Depths are in mm below the inlet face.

- Job: vacuum barrel of a turbomolecular pump. It joins the base to the tool, clamps the stator stack and keeps in the fragments of a burst 304 mm rotor turning at 25,000 rpm.
- Tool: ISO-F 320 port, twelve 14 mm holes on 395 from 15°, M12 nuts behind the flange.
- Inlet screen: 316.6 across, underside at 13, opening 300, six M3 screws on 308.3.
- Stator stack: 328 across; its top rim, 307 to 318, lies at 21 and must be pressed down.
- Base: seam at 210. A 330 spigot carries a 3.55 O-ring at 203.3, on a 324.6 groove floor. On a 363 circle, twelve M8 screws from 2° and twelve 8 mm dowels, at 12° and 52° of each 60°, stand 15 above the seam.
- Seized rotor: 49 kN m from flange to base.
- 1e-9 mbar, chlorine and fluorides, inlet baked at 120 °C.
- 1,500 a year.

Containment decides the material: 304 stainless is tough, and it is also expected to stand the gases and the bake. The casing is turned from a rolled ring, so no weld runs along the barrel.

The wall is 9 mm at its thinnest. The seizure torque shears it by only 49e6 / (2π x 185.5² x 9) = 25 MPa, so the thickness is there for fragments. That 9 mm stops them is not yet shown: the torque sum says nothing about it. A rotor must be burst at 25,000 rpm inside a finished casing, and every piece held, before the pump is released.

The shoulder sits 188.5 mm above the lower face, while the stack stands 189 mm above the seam. The screws therefore clamp the stack and leave 0.5 mm open. Sealing is on the bore, where that gap does no harm, and a 1.5 mm chamfer leads the O-ring in.

The bore centres the casing with 0.06 mm a side. The dowel holes are 8.2 mm, so the dowels only take torque.

Above the barrel the outside narrows from 380 to 352 mm. An M12 nut on the 395 mm circle reaches in to radius 187 and would hit the wider barrel.

The M3 holes for the screen go right through, to trap no air.

The part in build123d (millimetres):

```python
"""Casing. The part's z = 0 is its lower face, 209.5 below the inlet face, and z points up to the inlet.

The Z_ heights count from the pump's floor instead: the seam is at 220 and the inlet face at 430.
"""

from math import cos, dist, radians, sin, tan
from build123d import *

UP = (0, 0, 1)
DOWN = (0, 0, -1)
UNDER = (Align.CENTER, Align.CENTER, Align.MAX)
G14 = 13.16  # G1/4 pipe thread
THREADS = {3: (0.5, 2.5), 4: (0.7, 3.3), 5: (0.8, 4.2), 6: (1, 5), 8: (1.25, 6.8), 12: (1.25, 10.8), G14: (1.337, 11.8), 14: (1.5, 12.5)}  # pitch, core


def polar(r, angle, z=0):
    return (round(r * cos(radians(angle)), 12), round(r * sin(radians(angle)), 12), z)


def circle_of(n, r, z, start=0):
    return [polar(r, start + 360 * k / n, z) for k in range(n)]


def section(*corners, edge=0.4, datum=0):
    """Half section (r, z), anticlockwise. Square outside corners are broken by edge, or by a corner's third number."""
    points = []
    for a, b, c in zip(corners[-1:] + corners[:-1], corners, corners[1:] + corners[:1]):
        ways = [((p[0] - b[0]) / dist(p[:2], b[:2]), (p[1] - b[1]) / dist(p[:2], b[:2])) for p in (a, c)]
        square = b[0] > 0 and ways[0][1] * ways[1][0] - ways[0][0] * ways[1][1] > 0.99
        size = b[2] if len(b) > 2 else edge * square
        points += [(round(b[0] + size * u, 3), round(b[1] + size * v - datum, 3)) for u, v in ways[:2 if size else 1]]
    return points


def holes(places, along, d, depth, **more):
    return {"holes": places, "along": along, "d": d, "depth": depth, **more}


def tapped(places, along, size, length):
    pitch, core = THREADS[size]
    return holes(places, along, core, length + 3 * pitch, tap=size, tap_depth=length, pitch=pitch)


Z_SEAM = 220
Z_INLET = 430
Z_CASING = Z_SEAM + 0.5  # the casing's shoulder lands on the stator stack before the seam shuts
BARREL_R = 190
NECK_R = 176
FLANGE_R, FLANGE_T, INLET_R, INLET_BOLT_R, INLET_BOLT_A = 212.5, 20, 159, 197.5, 15  # ISO-F 320
STACK_R = 164
AXIAL_GAP = 1.5
GUIDE_R = STACK_R + 0.6
SEAL_R = 165
SKIRT_R = 106
Z_BLADES = 228
ROWS = [  # rotor rows: root radius, height, blades, angle at the root and at the tip, thickness at the root
    (SKIRT_R, 6, 48, 22, 19, 1.2), (SKIRT_R, 6, 48, 25, 22, 1.2), (SKIRT_R, 6, 44, 27, 24, 1.2), (100, 8, 40, 34, 29, 1.4),
    (84, 10, 32, 38, 30, 1.6), (78, 13, 24, 42, 31, 1.8), (76, 16, 20, 44, 30, 2), (55, 22, 14, 48, 30, 2.5)]
STATORS = {"lower": (101.5, 7, 28, 27), "middle": (79.5, 11.5, 20, 34), "upper": (74.5, 13, 10, 35)}  # bore radius, height, blades a half, angle
STAGES = ["lower"] * 3 + ["middle"] * 2 + ["upper"] * 2
Z_ROWS, Z_STATORS = [Z_BLADES], []
for row, kind in zip(ROWS, STAGES):
    Z_STATORS.append(Z_ROWS[-1] + row[1] + AXIAL_GAP)
    Z_ROWS.append(Z_STATORS[-1] + STATORS[kind][1] + AXIAL_GAP)
Z_NOSE = Z_ROWS[-1] + ROWS[-1][1]
Z_SHOULDER = Z_NOSE + 3
Z_SCREEN = Z_INLET - 13
THROAT_R = 150
SCREEN_R = INLET_R - 0.7
CASING_H = Z_INLET - Z_CASING
CASING_SCREWS = (12, 181.5)
SCREEN_SCREWS = (6, (THROAT_R + SCREEN_R) / 2)
DOWEL_D, DOWEL_L, DOWEL_IN = 8, 36, 21  # twelve dowels take the torque of a rotor crash across the seam
DOWELS = [p[:2] for start in (12, 52) for p in circle_of(6, CASING_SCREWS[1], 0, start)]
CASING = section(
    (SEAL_R + 0.06, Z_CASING, 1.5), (BARREL_R, Z_CASING), (BARREL_R, 328), (NECK_R, 349), (NECK_R, Z_INLET - FLANGE_T),
    (FLANGE_R, Z_INLET - FLANGE_T, 0.8), (FLANGE_R, Z_INLET, 0.8), (INLET_R, Z_INLET), (INLET_R, Z_SCREEN), (THROAT_R, Z_SCREEN),
    (THROAT_R, Z_SHOULDER), (GUIDE_R, Z_SHOULDER), (GUIDE_R, 348), (181, 323), (181, 262), (SEAL_R + 0.06, 245), datum=Z_CASING)
CASING_HOLES = [holes(circle_of(12, INLET_BOLT_R, CASING_H, INLET_BOLT_A), DOWN, 14, FLANGE_T + 1),
                tapped(circle_of(*SCREEN_SCREWS, Z_SCREEN - Z_CASING), DOWN, 3, 7) | {"depth": Z_SCREEN - Z_SHOULDER + 1},  # through, to trap no air
                tapped(circle_of(*CASING_SCREWS, 0, 2), UP, 8, 17), holes([(x, y, 0) for x, y in DOWELS], UP, DOWEL_D + 0.2, DOWEL_L - DOWEL_IN + 1)]


def revolved(points, mode=Mode.ADD):
    with BuildSketch(Plane.XZ) as sketch:
        Polygon(*points, align=None)
    revolve(sketch.sketch, Axis.Z, mode=mode)


def drill(*patterns):
    for h in patterns:
        r, depth = h["d"] / 2, h["depth"]
        steps = [h["counterbore"]] if "counterbore" in h else []
        steps += [(h["tap"], h["tap_depth"])] if "tap" in h else []
        with BuildPart(mode=Mode.PRIVATE) as cutter:
            revolved([(0, -depth - (r / tan(radians(h.get("angle", 140) / 2)) if r < 13 else 0)), (r, -depth), (r, 0), (0, 0)])
            for d, length in steps:
                Cylinder(d / 2, length, align=UNDER)
            if "countersink" in h:
                Cone(0, h["countersink"] / 2, h["countersink"] / 2, align=UNDER)
        with Locations(*[Plane(p, z_dir=-Vector(h["along"])) for p in h["holes"]]):
            add(cutter.part, mode=Mode.SUBTRACT)


points = CASING
patterns = CASING_HOLES

with BuildPart() as piece:
    revolved(points)
    drill(*patterns)

result = piece.part
```
